A tracked robot carries each track frame on four mounts, and at each one this part keeps the frame off the hull. With the hull's outer wall as datum, the frame plate's face lies 18.65 mm out; both have an 11 mm hole on the same axis, and an M10 screw through them clamps with about 20 kN. At the two middle mounts the frame plate also has a 6.1 mm hole 16 mm above the axis, and at the forward one of these its lower edge passes 13.6 mm below the axis. On rough ground one mount may bear 600 N downward at the track's middle, 80 mm out from the wall, and the joint must not gape. It sits in mud and water, and 320 are needed a year.

The load tries to tilt the joint with 600 × 0.08 = 48 N m, so the part needs wide, flat ends more than it needs strength. I turn it from 6061-T6 bar and part it off at 18.65 mm, which suits 320 a year.

The outside is 34 mm and the bore 11 mm, with 0.5 mm chamfers so that no burr holds the faces apart. Between the chamfers the contact ring runs from 6 to 16.5 mm radius. Under 20 kN it starts to open at 20,000 × (16.5² + 6²) / (4 × 16.5) = 93 N m, nearly twice the load. That is at the hull, where the whole ring bears. At the two middle mounts the frame plate's hole and edge take a little of the ring away. But a ring of 13 mm radius, which clears both, opens only at 20,000 × (13² + 6²) / (4 × 13) = 79 N m, and at that face the load has a lever of 61 mm and tilts with 37 N m.

The clamp presses on 742 mm² with 27 MPa, which the aluminium bears easily. Anodising protects it from the mud.

CAD program (FreeCAD, mm):

```python
"""Frame spacer."""

import FreeCAD as App
import Part
from FreeCAD import Vector

T6 = 6.35
CLEAR = {3: 3.4, 4: 4.5, 5: 5.5, 6: 6.6, 8: 9, 10: 11, 12: 13}
LEAD_IN = 0.5
TRACK_Y = 235
FRAME_HALF = 55
TUB_Y = 155


def make_sleeve(bore, d, z0, z1, edge=LEAD_IN):
    base = Vector(0, 0, z0)
    sleeve = Part.makeCylinder(d / 2, z1 - z0, base).cut(Part.makeCylinder(bore / 2, z1 - z0, base))
    rims = [e for e in sleeve.Edges if isinstance(e.Curve, Part.Circle)]
    return sleeve.makeChamfer(edge, rims)


result = make_sleeve(CLEAR[10], 34, 0, round(TRACK_Y - FRAME_HALF - T6 - TUB_Y, 2))
Part.show(result)
```
